The upright of a table-top robot torso stands between its foot and the clamp that carries the shoulder beam. Heights are from its lower end.

- Length between foot and clamp: 345 mm.
- M4 screws enter both ends at (±28, ±28), up to 11 mm deep.
- A bracket for pipes grips the back between heights 113 and 179. Its jaws fit a 60° dovetail 47 mm wide and 5 high, whose face is 38 mm from the centre.
- An electric splitter is screwed to that face with M2.5 at (7, 342) and (−7, 282), across and up.
- The arms load it with up to 4.6 N m.
- One person carries the robot.
- Two a year, needed soon.

Machining a dovetail along 345 mm of solid bar would be slow and heavy. An extruded rail has it already, so the work is a square cut and a few threads.

The rail is 6063-T6, 66 mm square, with the dovetail on all four faces and a hollow middle with 2 mm walls. Strength is no issue: even a plain 66 × 2 mm square tube has 350,000 mm⁴, and 4.6 N m at 38 mm from the centre gives 0.5 MPa. The section is there to be clamped to.

Each corner has a 3.3 mm port along its length, the tapping size for M4. I tap the ports 13 mm deep at both ends, so no end plates or brackets are needed. The splitter's two M2.5 holes go straight through the 2 mm wall of the rear dovetail; that is short thread, but enough for a light plastic case.

The part in CadQuery (millimetres):

```python
"""Column."""

from math import radians, tan
import cadquery as cq

SHOULDER_Z = 401
RAIL, DOVETAIL_W, DOVETAIL_H, DOVETAIL_LAND, DOVETAIL_ANGLE = 66, 47, 5, 1, 60
RAIL_WALL, RAIL_CORNER, PORT_D, PORT_TAP = 2, 22.4, 3.3, 13
PORTS = [(u * 28, v * 28) for u in (1, -1) for v in (1, -1)]
FOOT_T = 10
CLAMP_FLOOR = 8
COLUMN_TOP = SHOULDER_Z - RAIL / 2 - DOVETAIL_H - CLAMP_FLOOR
COLUMN_L = COLUMN_TOP - FOOT_T
RAIL_FACE = RAIL / 2 + DOVETAIL_H
SPLITTER_Z = 322
SPLITTER_SCREWS = [(-7, 30), (7, -30)]


def both_sides(half):
    """The points of a right half, followed by their mirror images."""
    return [*half, *[(-x, y) for x, y in half[::-1]]]


def flank(height):
    """Half width of a dovetail's slanted side, so far below its face."""
    return DOVETAIL_W / 2 - (height - DOVETAIL_LAND) / tan(radians(DOVETAIL_ANGLE))


def rail_section():
    """Outside and hollow of the rail, as lists of points."""
    body, face = RAIL / 2, RAIL / 2 + DOVETAIL_H
    outer = [(body - 0.8, body), (flank(DOVETAIL_H), body), (DOVETAIL_W / 2, face - DOVETAIL_LAND), (DOVETAIL_W / 2, face), (3, face), (2.5, face - 0.5)]
    inner = [(RAIL_CORNER, body - RAIL_WALL), (19, body - RAIL_WALL), (17, face - RAIL_WALL)]
    sides = both_sides(outer), [(RAIL_CORNER, RAIL_CORNER), *both_sides(inner)]
    return [[(x * c - y * s, x * s + y * c) for c, s in ((1, 0), (0, 1), (-1, 0), (0, -1)) for x, y in side] for side in sides]


def rail(length, tapped):
    outer, inner = rail_section()
    piece = (
        cq.Workplane("XY")
        .polyline(outer).close()
        .polyline(inner).close()
        .pushPoints(PORTS).circle(PORT_D / 2)
        .extrude(length)
    )
    if tapped:
        for z in (0, length - PORT_TAP):
            piece = piece.cut(
                cq.Workplane("XY", origin=(0, 0, z)).pushPoints(PORTS).circle(2).extrude(PORT_TAP)
            )
    return piece


def on_back(z):
    """A plane on the rear dovetail of column or beam; its Y points up."""
    return cq.Plane(origin=(0, RAIL_FACE, z), xDir=(-1, 0, 0), normal=(0, 1, 0))


# the splitter's two screws, in the column's own frame
screws = (
    cq.Workplane(on_back(SPLITTER_Z - FOOT_T))
    .pushPoints(SPLITTER_SCREWS)
    .circle(1.25)
    .extrude(-RAIL_WALL)
)

result = rail(COLUMN_L, True).cut(screws)
```
